Two folding blades of a 914 mm drone propeller need a carrier that joins them to the motor. Heights count from the carrier's underside.

- Motor neck below: 28 mm across, four M4 threads on a 19 mm circle. A 9.98 mm shaft tip rises 16 mm from it and must centre the propeller.
- Blade roots: 30 mm across, 9 mm thick, with a 1.6 mm washer above and below. They turn on 8 mm shoulder bolts 40 mm to each side of the shaft, and must fold at least 115° both ways.
- A flat cap closes the top, with holes matching all these screws and bolts.
- Loads at 3,300 rpm: 2.1 kN outward from each blade, shared with the cap; 8.7 N·m of torque. The blades are shaped so that this pull cancels most of their lift's bending.
- Outdoors, in spray. 480 a year.

The blades need a plate under them and a fixed gap up to the cap. One milled piece gives both: a 4.5 mm plate, 114 × 34 mm with round ends, and a 30 mm boss in the middle. The boss stands 12.2 mm above the plate, equal to a blade root and its two washers, so tightening the cap does not jam the blades. It leaves 10 mm to each root, and the blades fold until they meet it.

The bolt holes are reamed to 8.02 mm. Across one of them the plate keeps 26 × 4.5 = 117 mm², and half of 2.1 kN makes 9 MPa.

A reamed 10.02 mm bore, 16.7 mm long, takes the whole 16 mm of the shaft tip. All holes are cut from one side in one set-up, which keeps both blades at the same radius for balance. 6061-T6, anodised, keeps it light.

CAD program (build123d, mm):

```python
"""Hub."""

import math
from typing import NamedTuple
from build123d import *

LEAD_IN = 0.5
PIVOT_D = 8
SHAFT_TIP_D = 10
HUB_Z = 120
HUB_SCREW_R = 9.5
HUB_L = 114
HUB_W = 34
HUB_T = 4.5
HUB_BOSS_D = 30
BLADE_PIVOT_R = 40
BLADE_ROOT_T = 9
BLADE_WASHER_T = 1.6
HUB_GAP = BLADE_ROOT_T + 2 * BLADE_WASHER_T
G14 = 13.16
G14_PITCH = 1.337
G18 = 9.73
G18_PITCH = 0.907
GUARD_THREAD = 14
PITCH = {3: 0.5, 4: 0.7, 5: 0.8, 6: 1, GUARD_THREAD: 1.5, G18: G18_PITCH, G14: G14_PITCH}
CLEAR = {3: 3.4, 4: 4.5, 5: 5.5, 6: 6.6}
Z = Vector(0, 0, 1)
LOW = (Align.CENTER, Align.CENTER, Align.MIN)


class Drilling(NamedTuple):
    """A hole from its mouth along way. With thread, d is the thread's diameter and depth the tap drill's; lead is the chamfer at its mouth."""

    at: tuple
    way: Vector
    d: float
    depth: float
    through: bool = True
    thread: float = 0
    reamed: bool = False
    lead: float = 0

    @property
    def core(self):
        return round((self.d - PITCH[self.d]) * 10 + 0.01) / 10 if self.thread else self.d


def tapped(at, way, d, length, through=False):
    return Drilling(at, way, d, length if through else round(length + 3 * PITCH[d], 1), through, length)


def rod(at, way, d, length):
    return Solid.make_cylinder(d / 2, length, Plane(at, z_dir=way))


def both(half):
    return -half, half


def lead_in(at, way, d, lead=LEAD_IN):
    """The cone that a chamfer takes from a bore's mouth."""
    return Solid.make_cone(d / 2 + lead, d / 2 - lead, 2 * lead, Plane(at, z_dir=way))


def drill(holes):
    """Cuts the holes into the part that is being built."""
    add([rod(h.at, h.way, h.core, h.depth) for h in holes], mode=Mode.SUBTRACT)
    if threads := [rod(h.at, h.way, h.d, h.thread) for h in holes if h.thread]:
        add(threads, mode=Mode.SUBTRACT)
    if mouths := [lead_in(h.at, h.way, h.d, h.lead) for h in holes if h.lead]:
        add(mouths, mode=Mode.SUBTRACT)


def polar(r, angle):
    return r * math.cos(math.radians(angle)), r * math.sin(math.radians(angle))


def ring_of(r, count, start=0):
    return [polar(r, start + 360 * k / count) for k in range(count)]


NECK_HOLES = [tapped((*xy, HUB_Z), -Z, 4, 11) for xy in ring_of(HUB_SCREW_R, 4, 45)]


def hub_holes(plate, top):
    pivots = [Drilling((x, 0, plate), -Z, PIVOT_D + 0.02, plate, reamed=True, lead=LEAD_IN) for x in both(BLADE_PIVOT_R)]
    return [*pivots, *(Drilling((*h.at[:2], top), -Z, CLEAR[4], top) for h in NECK_HOLES)]


HUB_HOLES = [*hub_holes(HUB_T, HUB_T + HUB_GAP), Drilling((0, 0, HUB_T + HUB_GAP), -Z, SHAFT_TIP_D + 0.02, HUB_T + HUB_GAP, reamed=True)]

with BuildPart() as hub:
    with BuildSketch():
        SlotOverall(HUB_L, HUB_W)
    extrude(amount=HUB_T)
    Cylinder(HUB_BOSS_D / 2, HUB_T + HUB_GAP, align=LOW)
    drill(HUB_HOLES)
    add(lead_in((0, 0, 0), Z, HUB_HOLES[-1].d), mode=Mode.SUBTRACT)

result = hub.part
```
